Under a benchtop centrifuge, the 2.66 mm steel base has an opening through which a fitter plugs in a harness and earths the drum. This part closes it, so that nobody can touch the wiring. With the machine's axis as origin, the opening is 74 mm wide, centred on x = -25, and runs from y = -135 out to the base's edge at radius 203. The base has M3 threads at x = -69 and x = 19, at y = -135 and y = -180. The drum's wall, 203.5 mm in inner radius, comes down 1 mm past the base's underside all round. Feet hold the base 27 mm above the bench. The part comes off only for service, with a tool.

Since the cover is screwed on from below and carries no load, a flat sheet is enough: galvanised steel, 1.52 mm, cut by laser and tumbled to take off the sharp edges. It needs no bends and no paint.

It overlaps the opening by 14 mm at both sides and at the inner end. That puts the four screws in the middle of the side laps, 7 mm from the sheet's edge. The holes are 3.4 mm, for M3 with some play.

The outer edge follows the base at radius 202. The drum's wall hangs slightly lower than the base, so a larger cover would foul it; this one stays 1.5 mm clear. The corners are rounded by 4 mm, for the hands that lift the machine.

With its screw heads the cover takes about 4 mm of the 27 mm under the base.

The part in OpenSCAD (millimetres):

```openscad
// Hatch.

$fn = 96;

CLEAR_M3 = 3.4;
BASE_R = 203;
// to plug the panel in and to bond the drum
HATCH_X = -25;
HATCH_W = 74;
HATCH_Y = -135;
HATCH_LAP = 14;
HATCH_T = 1.52;
HATCH_SCREWS = [for (s = [-1, 1], y = [0, 45]) [HATCH_X + s * (HATCH_W + HATCH_LAP) / 2, HATCH_Y - y]];
CORNER_R = 4;

module outline() {
    width = HATCH_W + 2 * HATCH_LAP;
    difference() {
        offset(r = CORNER_R) offset(delta = -CORNER_R)
            intersection() {
                translate([HATCH_X - width / 2, HATCH_Y + HATCH_LAP - BASE_R])
                    square([width, BASE_R]);
                circle(r = BASE_R - 1, $fn = 720);
            }
        for (p = HATCH_SCREWS)
            translate(p) circle(d = CLEAR_M3);
    }
}

module hatch() {
    linear_extrude(height = HATCH_T) outline();
}

hatch();
```
